The lead for an oven door's lights enters the case at the right and crosses below the hot chamber to the control bay. It needs a smooth way through. x is from the case's left side, y from its front, z from the bench.
- The way is straight along x, at y 38, z 33.2.
- Right end: the case's side, inner face at x 593.8, with a 17 mm hole. A cable bush M16 x 1.5, bore 12, comes through from outside and reaches 5.8 past that face. It has no nut.
- Left end: a partition at x 137, whose lower edge has an R10 notch about the same axis.
- Below is a rail at z 23.2, open between y 23 and 61. Above lies soft glass wool, which may be pressed up.
- The lead slides as the door swings, and is pulled out complete with its terminals for service.
- Needed: 2,000 a year.

A plain tube guides the lead, keeps the wool off it, and can also be the nut that the bush lacks. So I take 20 x 3 tube in 6063, saw it to 452 and tap one end M16 x 1.5. The tapped end pulls up against the case's side, on the ring between the 17 mm hole and the tube's 20.

The wall follows from the thread. With 3 mm the bore is 14, which leaves metal to tap, and 2 mm stays outside the 16 mm thread. A 2 mm wall would have a 16 bore and no thread at all.

The 14 bore also passes any terminal that has come through the bush's 12. Aluminium saws and taps quickly, and needs no coating in this dry place.

At the sawn left end the lead slides over the bore's edge, and would chafe if that were left square. So the edge has a 1 mm countersink, to 16 across, left free of burrs.

With 20 outside, the tube rests on the rail while its axis meets hole and notch. It ends 4.8 short of the partition, so its length never has to fit exactly.

The model, in OpenSCAD:

```openscad
// Lead duct. The door lead is drawn through it, under the chamber. Its tapped end is the cable bush's nut.
// Drawn upright: the tapped end's face lies on z = 0, which is x 593.8 in the case, and z points to the case's right.

$fn = 96;

// the door lead's tube
duct_d = 20;
duct_wall = 3;
duct_l = 452;
duct_tap_l = 12;
duct_drill_l = 16;
duct_sink = 1;  // countersink at the open end, where the lead slides over the edge; free of burrs

fitting_d = 16;
pipe_pitch = 1.5;

eps = 0.01;

// A bore from the top face, at z = 0, down to the given depth
module bore(d, depth) {
    translate([0, 0, -depth])
        cylinder(d = d, h = depth + eps);
}

module duct() {
    difference() {
        translate([0, 0, -duct_l])
            cylinder(d = duct_d, h = duct_l);
        bore(duct_d - 2 * duct_wall, duct_l + eps);
        bore(fitting_d - pipe_pitch, duct_drill_l);
        bore(fitting_d, duct_tap_l);
        translate([0, 0, -duct_l - eps])
            cylinder(d1 = duct_d - 2 * (duct_wall - duct_sink) + 2 * eps, d2 = duct_d - 2 * duct_wall, h = duct_sink + eps);
    }
}

duct();
```
